This piece closes the top of a survey catamaran's hull from the forward pylon to the bow. Measure from midships, on the centreline, at the level of the hull shell's top edge.

- Shell edge, half breadth: 93 mm at 680 forward, 74 at 1,000, 58 at 1,200 and 39 at 1,400, closing round at 1,600.
- At 680 it butts against the next deck piece, which is 88 high with 22 mm edge rounding. A 10 mm bulkhead is centred under the joint.
- A 3 mm lining strip stands inside the seam, up to 12 above it.
- A pylon foot straddles the joint and needs a level seat to 775 forward. It is glued on, and at the joint it laps over the deck's edges and down the side walls to a height of 56. Two of its 4.8 mm screws come up from below at 708 forward, 52 each side.
- The pylon's rolling moment puts about 0.8 kN up on one side of this piece and down on the other.
- Sun, spray and brackish water; watertight at 2 kPa.
- 12 a year.

The inside matters most, because the bulkhead and lining strip bond to it. I therefore drape ASA sheet over a raised tool, which sets the inner face and leaves thickness variation outside, where it can be faired before painting. Where the pylon's foot is glued on, the outside must be faired to a template of the foot first, or the foot won't seat. Clamped close round the tool, the sheet stretches to about 1.9 times the area it covers, so it starts at 8 mm to leave the 4 mm wall on average; 4 mm sheet would leave about 2. Twelve a year suits such a tool.

The side walls lean in 3°, so the piece lifts off. The top stays level at 88 mm as far as 810 forward, 35 mm beyond the pylon's foot, then falls to 40 mm towards the bow.

The lower edge is trimmed 0.18 mm above the seam level, and the butt end 0.18 mm short of its neighbour, to leave room for adhesive. The butt lies over the bulkhead, which backs it. Two 5.5 mm holes pass the pylon's screws with play for a formed part. The pylon's load goes through the wall into the bulkhead and hull sides, so the deck needs no ribs of its own.

The part in CadQuery (millimetres):

```python
"""Foredeck."""

import math
import cadquery as cq

HULL_LENGTH = 3200
HULL_BEAM = 220
HULL_WALL = 4
HULL_DRAFT = math.tan(math.radians(3))
BODY_R, STERN_R, STERN_Y = 13800, 80000, 790  # the seam in plan: an arc from the bow, and a flatter one aft of STERN_Y
BLUNT = 50  # the higher, the shorter the rounding of bow and stern
DECK_HIGH = 88
SHEER = [(-1600, 40, 12), (-1450, 49, 15), (-1200, 64, 18), (-1000, 77, 20), (-810, DECK_HIGH, 22), (810, DECK_HIGH, 22), (1000, 78.5, 19),
         (1100, 74, 17), (1300, 65, 15), (1500, 56, 13), (1700, 47, 13)]  # y, height of the deck, radius of its edge
EDGE_PULL = 4 / 3 * 0.72 / (1 + 0.72)  # how far the handles of the deck's rounded edge reach toward its corner
SEAM_BOND = 0.18
PYLON_Y = 680  # pylons, crossbeams and bulkheads, forward and aft
PYLON_SCREWS = [(x, y) for x in (-52, 52) for y in (-28, 28)]
CLEAR = {5: 5.5}


def fair(rows, s):
    """The other columns at s, on smooth curves that never overshoot the rows."""
    k = min(max(sum(r[0] <= s for r in rows) - 1, 0), len(rows) - 2)
    rate = lambda i: [(v - u) / (rows[i + 1][0] - rows[i][0]) for u, v in zip(rows[i], rows[i + 1])]
    slope = lambda i: [2 * p * q / (p + q) if p * q > 0 else 0 for p, q in zip(rate(max(i - 1, 0)), rate(min(i, len(rows) - 2)))]
    h = rows[k + 1][0] - rows[k][0]
    t = (s - rows[k][0]) / h
    return [(1 - t) ** 2 * ((1 + 2 * t) * a + t * h * p) + t * t * ((3 - 2 * t) * b + (t - 1) * h * q) for a, b, p, q in zip(rows[k], rows[k + 1], slope(k), slope(k + 1))][1:]


def plan_arc(y):
    """Centre and radius of the seam's arc at y."""
    shift = (STERN_R - BODY_R) / BODY_R * (y > STERN_Y)
    return HULL_BEAM / 2 - BODY_R - shift * math.sqrt(BODY_R ** 2 - STERN_Y ** 2), -shift * STERN_Y, STERN_R if shift else BODY_R


def outside(y):
    """Half breadth, deck height and radius of the deck's edge."""
    cx, cy, r = plan_arc(y)
    high, edge = fair(SHEER, y)
    end = math.sqrt(max(1 - (2 * y / HULL_LENGTH) ** BLUNT, 0))
    return [end * v for v in (cx + math.sqrt(r * r - (y - cy) ** 2), high, edge)]


def station(y, inset):
    """The same sizes on a surface that lies inset under the outside."""
    ball = [(outside(y + inset * math.sin(a)), inset * math.cos(a)) for a in map(math.radians, range(-90, 91, 2))]
    half, high = (min(sizes[i] - less for sizes, less in ball) for i in range(2))
    whole, _, edge = outside(y)
    return half, high, max(edge - whole + half, 0.4 * edge * half / whole)


def hull_section(y, inset, skirt=0):
    """The closed section at y, from seam to seam over the deck. skirt carries it past the seam."""
    half, high, edge = station(y, inset)
    top = half - high * HULL_DRAFT
    foot = (half + skirt * HULL_DRAFT, -skirt)
    turn = (half - (high - edge) * HULL_DRAFT, high - edge)
    corner, last = (top, high), (top - edge, high)
    toward = lambda p: tuple(a + EDGE_PULL * (b - a) for a, b in zip(p, corner))
    bend = [turn, toward(turn), toward(last), last]
    right = lambda p: cq.Vector(p[0], y, p[1])
    left = lambda p: cq.Vector(-p[0], y, p[1])
    return cq.Wire.assembleEdges([
        cq.Edge.makeLine(right(foot), right(turn)),
        cq.Edge.makeBezier([right(p) for p in bend]),
        cq.Edge.makeLine(right(last), left(last)),
        cq.Edge.makeBezier([left(p) for p in reversed(bend)]),
        cq.Edge.makeLine(left(turn), left(foot)),
        cq.Edge.makeLine(left(foot), right(foot)),
    ])


def hull_stations(inset=0):
    """Closer together toward bow and stern."""
    return [(HULL_LENGTH / 2 - inset) * math.sin(math.radians(a)) for a in (-89, *range(-88, 89, 2), 89)]


def hull_body(inset=0, skirt=0):
    """The solid above the seam."""
    return cq.Workplane(obj=cq.Solid.makeLoft([hull_section(y, inset, skirt) for y in hull_stations(inset)]))


deck = hull_body(0, -SEAM_BOND).cut(hull_body(HULL_WALL, 1))

# a butt under the pylon, so that the main deck fits the router
forward = (
    cq.Workplane("XZ", origin=(0, -(PYLON_Y + SEAM_BOND), 0))
    .rect(HULL_LENGTH, HULL_LENGTH)
    .extrude(HULL_LENGTH)
)
deck = deck.intersect(forward)

screws = (
    cq.Workplane("XY", origin=(0, 0, DECK_HIGH))
    .pushPoints([(x, y - PYLON_Y) for x, y in PYLON_SCREWS if y < 0])
    .circle(CLEAR[5] / 2)
    .extrude(1.5 * HULL_WALL, both=True)
)
result = deck.cut(screws)
```
